A painted sheet panel on a mower is held near its inner edge by an M8 screw from above, and this part gives the screw its thread and joins it to a steel guard rail; there are 400 a year. The panel's underside falls outward at 13 degrees and rearward at 5.5. The rail is a 42 mm tube whose outer side lies in a vertical plane 24.6 mm inward from the screw's seat; its axis is vertical only from 59 mm below the seat downward and bends forward above that with a 70 mm radius, and a hand may press on the panel with 300 N.

The screw needs a seat parallel to the sloping panel, and the rail offers a vertical side. An angle of 3 mm S235, laser-cut and folded once to 77 degrees between its legs, joins the two.

The seat flange is 44 mm deep and 56 mm wide. Its 10.5 mm hole locates an M8 weld nut, so the panel can be screwed down from above.

The other leg is 95 mm long. Just below the panel the tube has already curved forward, beyond the cleat's edge. The long leg reaches more than 25 mm down the straight part, where it can be welded along the tube.

A hand's 300 N at about 25 mm makes 7.5 N m. The 56 × 3 mm section carries that at about 89 MPa.

The part in CadQuery (millimetres):

```python
"""Rail cleat."""

import math
import cadquery as cq

WELD_NUT_HOLE = {8: 10.5, 10: 12.5}
BODY_X = 407
TAIL_Y = 560
HOOD_T = 2
ROOF_FALL = 5.5
ROOF_FACET = ((BODY_X + HOOD_T, -125, 558.5), 13, -ROOF_FALL)
SHOULDER_BOLTS = ((268, -92), (268, TAIL_Y - 24))
CLEAT_T, CLEAT_W, CLEAT_FLANGE = 3, 56, 44
RAIL_D = 42
RAIL_X = 222


def tan(degrees):
    return math.tan(math.radians(degrees))


def heading(degrees):
    return cq.Vector(math.cos(math.radians(degrees)), math.sin(math.radians(degrees)))


def cleat(angle, leg, reach):
    """An angle of sheet. Its flange lies under z = 0 with a weld nut at the origin."""
    tip, bend = cq.Vector(CLEAT_FLANGE - reach, 0), cq.Vector(-reach, 0)
    foot = bend + heading(-angle) * leg
    inward = heading(90 - angle) * CLEAT_T
    inner = bend + cq.Vector(CLEAT_T / tan(angle / 2), -CLEAT_T)
    points = [tip, bend, foot, foot + inward, inner, tip - cq.Vector(0, CLEAT_T)]
    return (
        cq.Workplane("XZ")
        .polyline([(p.x, p.y) for p in points])
        .close()
        .extrude(CLEAT_W / 2, both=True)
        .edges(cq.selectors.NearestToPointSelector((bend.x, 0, bend.y)))
        .fillet(2 * CLEAT_T)
        .edges(cq.selectors.NearestToPointSelector((inner.x, 0, inner.y)))
        .fillet(CLEAT_T)
        .copyWorkplane(cq.Workplane("XY"))
        .circle(WELD_NUT_HOLE[8] / 2)
        .cutBlind(-2 * CLEAT_T)
    )


def cleat_seat():
    """Angle between the legs and reach of the cleat under the panel's front screw, on the rail."""
    _, fall, rise = ROOF_FACET
    normal = cq.Vector(tan(fall), -tan(rise), 1).normalized()
    lean = math.asin(normal.x)
    spot_x = SHOULDER_BOLTS[0][0] - normal.x * HOOD_T
    wall = RAIL_X + RAIL_D / 2
    return 90 - math.degrees(lean), (spot_x - wall) / math.cos(lean)


angle, reach = cleat_seat()

result = cleat(angle, 95, reach)
```
